The turntable of a toy arm has two level plates, one above the other, on a fixed post. This is the lower one. It ties the tower's feet together and guides the turntable on the post.

Datum: the post's axis, x across, y rearward.

- Post: 6 mm diameter; the part turns on it, resting on a 12 mm washer.
- Two upright tower plates, 3 mm thick, middles at x = ±21.5. Each has a tenon 40 mm long, centred on y = 0 and 3 mm deep.
- Two upright clips, 3 mm thick, in the plane x = 0, front and rear. They enter from outside to 35 mm from the axis.
- Crank pin: 4.75 mm diameter, fixed at (31.5, -17), pressing with up to 40 N when the turn is pushed hard against its stop.
- Side load at the post: 28 N from the arm's weight, up to 70 N against the stop.
- Room: 70 mm radius.
- 20,000 a year.

The tenons are 3 mm deep, so 3 mm plywood finishes flush with them. It is routed from the sheet with a small cutter.

The crank pin sets the diameter. It stands 35.8 mm from the axis, and a disc of 88 mm leaves 5.8 mm of wood outside its hole. About 6 mm also remains between that hole and the nearest mortise.

The post's hole is 6.3 mm, for free turning. At 70 N the pressure there is 70 / (6 x 3) = 3.9 N/mm², which bare plywood can take. The crank pin's hole is 4.9 mm, a glue fit.

Mortises are 3.2 mm wide and 41 mm long for the 40 mm tenons. The extra length takes up the 0.8 mm radius that the cutter leaves in each corner. The clips' notches are open at the rim, so the clips slide in from outside, and their floors run 0.4 mm deeper than the clips for the same reason.

CAD program (CadQuery, mm):

```python
"""Lower disc."""

import cadquery as cq

PLY = 3
SLOT = 3.2  # glued slot for one sheet
INSIDE_R, CORNER_ROOM = 0.8, 0.4  # a slot's corners are routed round, not die-cut square, and it runs on past what it takes
GLUE_HOLE = 4.9
POST_RUN_HOLE = 6.3
DISC_D = 88
CLIP_LAP = 9
CRANK_X = 31.5
CRANK_Y = -17
TOWER_X = 21.5  # middle of each plate
TENON_L = 40


def mortise(tenon_length):
    """A closed slot along x."""
    return (
        cq.Workplane("XY")
        .box(tenon_length + SLOT - PLY + 2 * CORNER_ROOM, SLOT, PLY, centered=(True, True, False))
        .edges("|Z")
        .fillet(INSIDE_R)
    )


def notch(width=SLOT, length=30):
    """An open slot along +x; what it takes stops at the origin."""
    return (
        cq.Workplane("XY")
        .box(length, width, PLY, centered=(False, True, False))
        .edges("|Z")
        .fillet(INSIDE_R)
        .translate((-CORNER_ROOM, 0, 0))
    )


plate = (
    cq.Workplane("XY")
    .circle(DISC_D / 2)
    .circle(POST_RUN_HOLE / 2)
    .moveTo(CRANK_X, CRANK_Y)
    .circle(GLUE_HOLE / 2)
    .extrude(PLY)
)

tower_slot = mortise(TENON_L).rotate((0, 0, 0), (0, 0, 1), 90)
for x in (-TOWER_X, TOWER_X):
    plate = plate.cut(tower_slot.translate((x, 0, 0)))

clip_slot = notch().translate((DISC_D / 2 - CLIP_LAP, 0, 0))
for angle in (90, 270):
    plate = plate.cut(clip_slot.rotate((0, 0, 0), (0, 0, 1), angle))

result = plate
```
